In a drone's outrunner motor, this part joins the magnet ring to the shaft and carries the propeller. It turns at up to 4500 rpm, with 8 N·m of torque and 216 N of upward thrust.

Datum: the face under the propeller's hub; depths go down from it.

- Hub: four M4 screws on an 18 × 18 square, reaching 5 mm in.
- Shaft: 12 mm, pressed in, with a 17 mm head that rests on the datum face.
- Magnet ring: 104 outside, 101 bore, top edge 8 deep, bonded. The magnets inside it start 12 deep. Air enters at its lower edge, through a 2.5 mm gap round the motor's fixed base.
- Upper bearing: top 8.8 deep, inner ring 17.1 across. A wave washer needs 0.8 mm above it.
- Fixed parts below: a tower of 17.5 radius, 8.8 deep; windings from 37 to 47 radius, 10 deep.
- Heat from the windings must escape. Spray and dust reach it.
- 1200 a year.

Runout matters most at 4500 rpm, so the part is turned from 6061: bore, ring seat and hub face share one axis. Vents are milled afterwards.

Thrust passes from the hub's screws into the middle and up against the shaft's head. The middle is therefore 6.5 mm thick, which also gives the M4 threads their depth. The web outside it carries only torque and magnet pull, and is 2.5 mm.

A boss of 16.5 mm reaches 8 mm deep and presses the wave washer on the bearing's inner ring alone.

The rim has a spigot 3 mm high inside the magnet ring. Twenty vents, 8.4 mm wide, cut it into lands of about 7.5 mm. A 0.4 mm chamfer at the spigot's lower edge leaves 2.6 mm of its height to the bond. The bond then has 20 × 7.5 × 2.6 = 390 mm², and 8 N·m at 50.5 mm radius loads it with 0.41 MPa. Above the ring each vent stays open for 5.5 mm, and rotation drives air out through it.

The model, in CadQuery:

```python
"""Bell cap. The datum face under the propeller's hub is z = 84, and depths go down from it along -z."""

import cadquery as cq

BEARING = (12, 28, 8)
BELL_D = 104
BAND_Z = (52, 76)
BAND_BORE = 101
BELL_TOP, BELL_CEILING, BELL_SPIGOT, BELL_HOLLOW, BELL_BOSS = 84, 81.5, 73, (34, 97), (16.5, 77.5)
VENTS, VENT_W = 20, 8.4
HUB_SCREWS = (18, 18)


def bell_profile():
    """From the bore's lower end outward and up, as radius and height."""
    bore, spigot, r = BEARING[0] / 2, BAND_BORE / 2 - 0.02, BELL_D / 2
    boss, hub = BELL_BOSS
    inner, outer = (d / 2 for d in BELL_HOLLOW)
    return [
        (bore, BAND_Z[1]),
        (boss / 2, BAND_Z[1]),
        (boss / 2, hub),
        (inner, hub),
        (inner, BELL_CEILING),
        (outer, BELL_CEILING),
        (outer, BELL_SPIGOT),
        (spigot - 0.4, BELL_SPIGOT),
        (spigot, BELL_SPIGOT + 0.4),
        (spigot, BAND_Z[1]),
        (r, BAND_Z[1]),
        (r, BELL_TOP - 1),
        (r - 1, BELL_TOP),
        (bore, BELL_TOP),
    ]


def make_bell_cap():
    bell = cq.Workplane("XZ").polyline(bell_profile()).close().revolve(360, (0, 0, 0), (0, 1, 0))
    vents = (
        cq.Workplane("XY", origin=(0, 0, BELL_CEILING))
        .polarArray(BELL_D / 2, 0, 360, VENTS)
        .rect(2 * VENT_W, VENT_W)
        .extrude(BELL_SPIGOT - BELL_CEILING)
    )
    return (
        bell.cut(vents)
        .faces(">Z")
        .workplane(origin=(0, 0, BELL_TOP))
        .rarray(*HUB_SCREWS, 2, 2)
        .hole(4)
    )


result = make_bell_cap()
```
